A stepper actuator with a ball screw lifts the roller head of a wire winder. It hangs under the deck from four short posts, and this part joins the two. Take the screw's axis, at the posts' lower ends, as datum.

- Posts: 14 mm hexagons tapped M5, 10 mm deep, on a rectangle of 78 x 24 mm.
- Actuator, below: 42 mm square, with a centring spigot of 21.98 x 2 mm on top and four M3 threads, 5 mm deep, on a 31 mm square. The 8 mm screw runs up through its middle.
- Room: 98 mm along the posts' long side and 52 mm across, between a stop rod and a guide bushing. Parts of the head come down to 5 mm above the datum.

The thrust is 100 N, up or down. The actuator weighs 0.6 kg. It is dry there, with some wire dust. Quantity: 50 a year.

A flat plate does this job: it centres the actuator and spans four posts. It is laser-cut from 6 mm S235, and costs no tool. The 22 mm spigot hole is then reamed and the screw holes are drilled in one jig, because the screw's axis depends on them. Blackening adds no thickness to the seat.

**Outline.** 94 x 44 mm leaves at least 4.8 mm of metal outside the screw holes and 2 mm of air at each end.

**Strength.** Each end carries half of the thrust and of the actuator's weight: (100 + 6) / 2 = 53 N. From the posts to the actuator's screws is 23.5 mm, so the plate bends with 1.2 N m. Beside the 22 mm hole, 22 mm of width remain: 1,246 / (22 x 6² / 6) = 9 N/mm².

**Screws.** M3 x 10 from above reach 4 mm into the actuator's 5 mm threads, and their 3 mm heads stay under the moving parts. M5 screws from below go into the posts, well outside the 42 mm case.

The part in CadQuery (millimetres):

```python
"""Actuator plate. z = 0 is its underside; the brief's datum, at the posts' lower ends, is its top at z = 6."""

import cadquery as cq

CLEARANCE = {3: 3.4, 4: 4.5, 5: 5.5, 6: 6.6, 8: 9}
NEMA_SPIGOT = 22
NEMA_SQUARE = 31
corner_r = 5
actuator_post_grid = (78, 24)
actuator_plate, actuator_plate_t = (94, 44), 6

result = (
    cq.Workplane("XY")
    .rect(*actuator_plate)
    .extrude(actuator_plate_t)
    .edges("|Z")
    .fillet(corner_r)
    .faces(">Z")
    .workplane(origin=(0, 0, actuator_plate_t))
    .hole(NEMA_SPIGOT)  # NEMA 17 mount
    .rarray(NEMA_SQUARE, NEMA_SQUARE, 2, 2)
    .hole(CLEARANCE[3])
    .rarray(*actuator_post_grid, 2, 2)
    .hole(CLEARANCE[5])
)
```
